A servo motor's power socket stands on this hollow base, which must be watertight to IP67. Positions are from the socket's axis and heights from the motor's flat pad below. The socket's flange is 41.3 mm square with M3 screws 31.75 mm apart, and its solder cups reach 13.2 mm below the base's top face. Four 2.9 mm leads bend from there to a window in the pad, 28 x 12.5 mm, centred 7.25 mm to the rear, through which their plug is also lowered. M5 screws enter the pad at x = ±36, 1 and 20 mm to the rear; the pad is 82 mm wide and runs from 5 mm ahead of the axis to 25 mm behind it. Ahead of the pad the motor's top lies 0.8 mm lower. The top face may be at most 40 mm up. 3,000 a year.

Thin walls, a deep hollow and many small features suit A380 die-cast; only the top face and the four screw seats are milled, and the holes drilled and tapped.

The tower is 44 mm wide at its foot and, with 1.2° of draft, still wider than the socket's flange at the top. Its height of 32.2 mm leaves 15 mm between the solder cups and the 4 mm floor, where the leads bend across to the window.

The room inside is 36 mm square, with posts left in its corners for the M3 threads. Those posts are cored from below, as are the two feet, so less thick metal is left to shrink and turn porous. The posts' top 14 mm stays solid, though, about 9 mm thick, and the M3 holes are drilled into it. Their screws go in with thread locker, which keeps water from creeping down the threads into any pores.

The feet are 7 mm high and spread to 82 mm for the M5 screws, whose seats are milled 1.2 mm into them for plated washers. A recess 1.2 mm deep round the window takes a gasket, so the base itself bears metal to metal.

The part in build123d (millimetres):

```python
"""Power base."""

from functools import cache
from math import radians, tan
from build123d import *

def square(half):
    return [(half, half), (-half, half), (-half, -half), (half, -half)]


PITCH = {2.5: 0.45, 3: 0.5, 4: 0.7, 5: 0.8, 6: 1.0, 8: 1.25}
TAP_DRILL = {2.5: 2.05, 3: 2.5, 4: 3.3, 5: 4.2, 6: 5.0, 8: 6.8}
CLEAR = {2.5: 2.9, 3: 3.4, 4: 4.5, 5: 5.5, 6: 6.6, 8: 9.0}
TAP_ROOM = 1.6  # pitches of drilled hole under a tap
DRILL_POINT = 140
DIE_STOCK = 0.5
DRAFT_IN = 2
DRAFT_LOW = 5
STACK_Z = 33
SHEET = 0.5
SHEETS = 192
STACK_L = SHEET * SHEETS
STACK_END = STACK_Z + STACK_L
CAP_H = 13
BUS_Z = STACK_END + CAP_H
BUS_FLOOR = 1.5
RING_Z = BUS_Z + BUS_FLOOR
RECEPTACLE = (24.3, 8.5, 14)
WINDOW_W, WINDOW_L, WINDOW_R, WINDOW_Z = 28, 12.5, 5, RING_Z + RECEPTACLE[1] / 2
POWER_Z = 140.5
BASE_H = 32.2
FOOT_W, FOOT_FROM, FOOT_TO, FOOT_T, FOOT_BLEND = 82, -4, 25, 7, 7
TOWER_W, TOWER_FRONT, TOWER_BULGE, TOWER_BACK, TOWER_R, TOWER_DRAFT = 44, -21.3, 2.4, 21.7, 2.5, 1.2
BASE_FLOOR, BASE_ROOM_W, BASE_BOSS_D, BASE_CORE_AT, BASE_CORE_D, BASE_CORE_H = 4, 36, 6.4, 17.3, 4.6, 18
BASE_HOLES = [(x, y) for y in (1, 20) for x in (-36, 36)]
SEAT_W = 10
SEAT_T = 1.2
SEAT_R = 5
BASE_GASKET = (35, 20)
BASE_RECESS = 1.2
POWER_HOLES = square(31.75 / 2)
POWER_THREAD = 8


def outline(points, plane=Plane.XY):
    """A polygon; a third number rounds that corner."""
    with BuildSketch() as sketch:
        Polygon(*[p[:2] for p in points], align=None)
        for x, y, radius in (p for p in points if len(p) > 2):
            fillet(sketch.vertices().sort_by_distance((x, y, 0))[0], radius)
    return plane * sketch.sketch


def half_section(points):
    """The (radius, z) section of a round piece."""
    return outline(points, Plane.XZ)


def circles(places, d, plane=Plane.XY):
    with BuildSketch(plane) as sketch:
        with Locations(*places):
            Circle(d / 2)
    return sketch.sketch


def level(z):
    return Plane.XY.offset(z)


def lean(angle, length):
    return length * tan(radians(angle))


def drill_depth(size, thread):
    """How deep the tap drill's point goes under a thread of this length."""
    return thread + TAP_ROOM * PITCH[size] + TAP_DRILL[size] / 2 / tan(radians(DRILL_POINT / 2))


@cache
def tapped(size, thread):
    """A blind tapped hole, from z = 0 downward."""
    core, floor = TAP_DRILL[size] / 2, -thread - TAP_ROOM * PITCH[size]
    with BuildPart() as hole:
        revolve(half_section([(0, 0), (size / 2, 0), (size / 2, -thread), (core, -thread), (core, floor), (0, -drill_depth(size, thread))]), Axis.Z)
    return hole.part


def facing_rear(places, z):
    return [Location((x, y, z)) for x, y in places]


def window(plane):
    with BuildSketch(plane) as sketch:
        RectangleRounded(WINDOW_W, WINDOW_L, WINDOW_R)
    return sketch.sketch


BASE_WINDOW_Y = WINDOW_Z - POWER_Z
SEAT_Z = FOOT_T - SEAT_T
SEAT_TURNS = (0, 90, 270, 180)  # each seat's round corner points to the middle of the base


def seat_outline(over=0):
    half = SEAT_W / 2
    return outline([(-half - over, -half - over), (half, -half - over), (half, half, SEAT_R - 0.1), (-half - over, half)])


@cache
def base_room():
    with BuildPart() as room:
        with BuildSketch(level(BASE_H + DIE_STOCK)) as mouth:
            Rectangle(BASE_ROOM_W, BASE_ROOM_W)
            with Locations(*square(POWER_HOLES[0][0] + 3)):
                RectangleRounded(BASE_BOSS_D + 6, BASE_BOSS_D + 6, BASE_BOSS_D / 2, mode=Mode.SUBTRACT)
            fillet([v for v in mouth.vertices() if max(abs(v.X), abs(v.Y)) > BASE_ROOM_W / 2 - 0.01], 2)
        extrude(amount=BASE_FLOOR - BASE_H - DIE_STOCK, taper=1.8)
        fillet(room.edges().group_by(Axis.Z)[0], 0.8)
    return room.part


@cache
def base_casting():
    half, wall = FOOT_W / 2, TOWER_W / 2 - lean(TOWER_DRAFT, FOOT_T)
    middle, length = (FOOT_FROM + FOOT_TO) / 2, FOOT_TO - FOOT_FROM
    with BuildPart() as foot:
        with BuildSketch():
            with Locations(((half + wall - 3) / 2, middle)):
                RectangleRounded(half - wall + 3, length, 1.5)
        extrude(amount=FOOT_T + FOOT_BLEND, taper=2)
        extrude(outline([(wall - 0.4, FOOT_T, FOOT_BLEND), (half + 2, FOOT_T), (half + 2, 20), (wall - 0.9, 20)], Plane.XZ), 30, both=True, mode=Mode.SUBTRACT)
        mirror(about=Plane.YZ)
    with BuildPart() as casting:
        with BuildSketch() as tower:
            with BuildLine():
                ThreePointArc((-TOWER_W / 2, TOWER_FRONT), (0, TOWER_FRONT - TOWER_BULGE), (TOWER_W / 2, TOWER_FRONT))
                Polyline((TOWER_W / 2, TOWER_FRONT), (TOWER_W / 2, TOWER_BACK), (-TOWER_W / 2, TOWER_BACK), (-TOWER_W / 2, TOWER_FRONT))
            make_face()
            fillet(tower.vertices(), TOWER_R)
        extrude(amount=BASE_H + DIE_STOCK, dir=(0, 0, 1), taper=TOWER_DRAFT)
        add(foot.part)
        add(base_room(), mode=Mode.SUBTRACT)
        with BuildSketch():  # the gasket's recess
            with Locations((0, BASE_WINDOW_Y)):
                RectangleRounded(BASE_GASKET[0] + 1.5, BASE_GASKET[1] + 1.5, 4)
        extrude(amount=BASE_RECESS, taper=10, mode=Mode.SUBTRACT)
        with BuildSketch():  # feet and corner posts are cored from below
            with Locations((-wall - 3.5, middle), (wall + 3.5, middle)):
                RectangleRounded(9, length - 6, 2)
        extrude(amount=FOOT_T - 2.5, taper=DRAFT_LOW, mode=Mode.SUBTRACT)
        extrude(circles(square(BASE_CORE_AT), BASE_CORE_D), BASE_CORE_H, taper=DRAFT_IN, mode=Mode.SUBTRACT)
        extrude(window(Plane((0, BASE_WINDOW_Y, BASE_FLOOR))), -BASE_FLOOR, taper=-6, mode=Mode.SUBTRACT)
    return casting.part


with BuildPart() as base:
    add(base_casting())
    split(bisect_by=level(BASE_H), keep=Keep.BOTTOM)
    with BuildSketch(level(SEAT_Z)):
        with Locations(*[Location(place, turn) for place, turn in zip(BASE_HOLES, SEAT_TURNS)]):
            add(seat_outline(over=2))
    extrude(amount=FOOT_BLEND, mode=Mode.SUBTRACT)
    extrude(circles(BASE_HOLES, CLEAR[5]), FOOT_T, mode=Mode.SUBTRACT)
    with Locations(*facing_rear(POWER_HOLES, BASE_H)):
        add(tapped(3, POWER_THREAD), mode=Mode.SUBTRACT)

result = base.part
```
